Hood that keeps saline splashes off a junction board in an open, drained tray. Datum: middle of the board's underside, z up.

- Board: 24 (x) x 120 (y) x 1.6 mm. Tray floor at z -6.
- M3 threaded standoffs under the board at (±8, -46) and (±8, 44), free for the hood.
- Side-entry headers with their mouths at the board's edge, as position, width and height above the board:
  - front end: x -6, 7.9 x 4.8; x 5, 9.9 x 4.8
  - left side: y -35, 11.9 x 4.8; y -14, 14.9 x 6.1; y 10.5, 12.4 x 6.1; y 30.5, 17.4 x 6.1
  - rear end: x 0, 19.9 x 5
- Plugs stand 2.5 mm out of the mouths; their wires must leave straight.
- Room: tray wall at x 14.5, channel wall at x -28 at its nearest, tray rim at z 19.
- No load but handling. 10 a year.

Ten hoods a year do not pay for a mould, and seven different openings make a folded box awkward. I print it in PA12 powder; the loose powder falls out of its open underside.

The walls are 1.5 mm. The skirt ends 0.5 mm above the floor, which sheds splashes but lets the tray drain. On the three sides with headers the inside stands 4 mm off the board, so the plugs fit under the hood. On the right it stands 0.5 mm off, which leaves 0.5 mm to the tray wall.

Each notch is as wide and as high as its header and open at the bottom, so the hood lifts off over connected leads. The roof's underside is at z 9, 1.3 mm above the tallest header. Four 6.5 mm bosses reach down to the board, so the M3 screws clamp hood and board to the standoffs without bending the roof.

The part in OpenSCAD (millimetres):

```openscad
// Board cover. A hood against splashes. Its skirt ends just above the floor, and is notched as wide and high as each header, so that the wires run straight out.

$fn = 96;
eps = 0.01;

CLEARANCE_3 = 3.4;
BOARD_W = 24;
BOARD_L = 120;
BOARD_T = 1.6;
BOARD_R = 2;
COVER_SCREWS = [for (x = [-8, 8], y = [-46, 44]) [x, y]];
STANDOFF_H = 6;
COVER_WALL = 1.5;
COVER_H = 10.5;
COVER_ROOM = 4;
COVER_PLAY = 0.5;
COVER_BOSS_D = 6.5;
PLUG_OUT = 2.5;

// Series: pitch, rows, ends, height
XH = [2.5, 1, 2.4, 6.1];
PH = [2, 1, 1.9, 4.8];
PHD = [2, 2, 1.9, 5];

// Leads: series, ways, mouth, turn
LEADS = [
    [PH, 3, [-6, -BOARD_L / 2], 0],         // Retract
    [PH, 4, [5, -BOARD_L / 2], 0],          // Tool
    [PH, 5, [-BOARD_W / 2, -35], -90],      // Encoder
    [XH, 5, [-BOARD_W / 2, -14], -90],      // Actuator
    [XH, 4, [-BOARD_W / 2, 10.5], -90],     // Index
    [XH, 6, [-BOARD_W / 2, 30.5], -90],     // Spin
    [PHD, 18, [0, BOARD_L / 2], 180],       // Main
];

left = -BOARD_W / 2 - COVER_ROOM;
right = BOARD_W / 2 + COVER_PLAY;
end = BOARD_L / 2 + COVER_ROOM;
skirt = COVER_PLAY - STANDOFF_H;

// Of its header; the plug is 1.6 narrower.
function width(series, ways) = series[0] * ways / series[1] + series[2];

// On the board: the middle of a header's mouth, which opens toward -y.
module header_place(mouth, turn) {
    translate([mouth[0], mouth[1], BOARD_T])
        rotate([0, 0, turn])
            children();
}

module notch(w, height, r = 1) {
    translate([0, -PLUG_OUT, 0])
        rotate([90, 0, 0])
            linear_extrude(COVER_ROOM)
                hull() {
                    translate([-w / 2, -COVER_H])
                        square([w, COVER_H + height - r]);
                    for (side = [-1, 1])
                        translate([side * (w / 2 - r), height - r])
                            circle(r);
                }
}

// A corner of the hood, rounded at the top.
module corner_post(r, h, top_r) {
    rotate_extrude()
        hull() {
            square([r, h - top_r]);
            square([r - top_r, h]);
            translate([r - top_r, h - top_r])
                circle(top_r);
        }
}

module hood() {
    hull()
        for (x = [left + BOARD_R, right - BOARD_R], y = [-end + BOARD_R, end - BOARD_R])
            translate([x, y, skirt])
                corner_post(BOARD_R + COVER_WALL, COVER_H - skirt, COVER_WALL);
}

module room() {
    translate([(left + right) / 2, 0, skirt - eps])
        linear_extrude(COVER_H - COVER_WALL - skirt + eps)
            offset(r = BOARD_R)
                square([right - left - 2 * BOARD_R, 2 * (end - BOARD_R)], center = true);
}

difference() {
    union() {
        difference() {
            hood();
            room();
        }
        for (p = COVER_SCREWS)
            translate([p[0], p[1], BOARD_T])
                cylinder(d = COVER_BOSS_D, h = COVER_H - COVER_WALL - BOARD_T + eps);
    }
    for (p = COVER_SCREWS)
        translate([p[0], p[1], BOARD_T - eps])
            cylinder(d = CLEARANCE_3, h = COVER_H - BOARD_T + 2 * eps);
    for (lead = LEADS)
        header_place(lead[2], lead[3])
            notch(width(lead[0], lead[1]), lead[0][3]);
}
```
